Insulate one flank of a motor's stator tooth from the copper wound round it. From the tooth's centre plane, the flank lies at 2 mm. It runs from the shoe at 17.0 mm from the motor's axis to the yoke at 24.4 mm, with 0.25 mm radii in the steel's corners. The shoe reaches out to 3.9 mm from the centre plane. The middle of the slot, where the next tooth's half begins, is 4.55 mm out at the shoe and 6.54 mm at the yoke. The stack is 36 mm long, and the plastic cap at each end has a recess 0.45 mm deep for the insulation. The winding runs on 48 V at about 125 °C, and every tenth of a millimetre taken here is lost to copper. A year's need is 720,000.

Thickness costs copper on every flank, so a moulded wall is out; it would need two or three times the thickness to fill over 36 mm. I use 0.25 mm polyester film faced with aramid paper, good for 155 °C, formed hot over a ridge and trimmed.

The section is a channel. Its web covers the 7.4 mm flank. One leg lies under the shoe and is 2.35 mm long, so it passes the shoe's tip by 0.45 mm and no wire sees bare steel there. The other leg covers 4.3 mm of the yoke. Both stop about 0.2 mm short of the slot's middle, which leaves a gap to the neighbour.

The outside corners have 0.5 mm radii and so clear the 0.25 mm radii in the steel. The liner is 36.8 mm long: 0.4 mm stands out at each end and enters the cap's recess, which covers the joint between film and cap. The coil then traps it, so it needs no fixing of its own.

CAD program (build123d, mm):

```python
"""Slot liner."""

from build123d import *

SHEET = 0.5
SHEETS = 72
STACK_L = SHEET * SHEETS
TOOTH_W = 4
SHOE_Y = 17
YOKE_Y = 24.4
LINER_T, LINER_OVER, LINER_LEGS = 0.25, 0.4, (2.35, 4.3)


def outline(*corners, plane=Plane.XY):
    """A polygon on a plane; a corner's third number is its radius."""
    with BuildSketch(plane) as sketch:
        turn = sum(a[0] * b[1] - a[1] * b[0] for a, b in zip(corners, corners[1:] + corners[:1]))
        Polygon(*[c[:2] for c in corners][:: 1 if turn > 0 else -1], align=None)
        for x, y, r in (c for c in corners if len(c) == 3):
            fillet(sketch.vertices().sort_by_distance((x, y, 0))[0], r)
    return sketch.sketch


def slot_liner(side):
    """A channel that lines one flank of a tooth."""
    x, (shoe, yoke), t = TOOTH_W / 2, LINER_LEGS, LINER_T
    corners = [(x + shoe, SHOE_Y), (x, SHOE_Y, 2 * t), (x, YOKE_Y, 2 * t), (x + yoke, YOKE_Y), (x + yoke, YOKE_Y - t), (x + t, YOKE_Y - t, t),
               (x + t, SHOE_Y + t, t), (x + shoe, SHOE_Y + t)]
    return outline(*[(side * c[0], *c[1:]) for c in corners])


with BuildPart() as liner:
    extrude(slot_liner(1), STACK_L / 2 + LINER_OVER, both=True)

result = liner.part
```
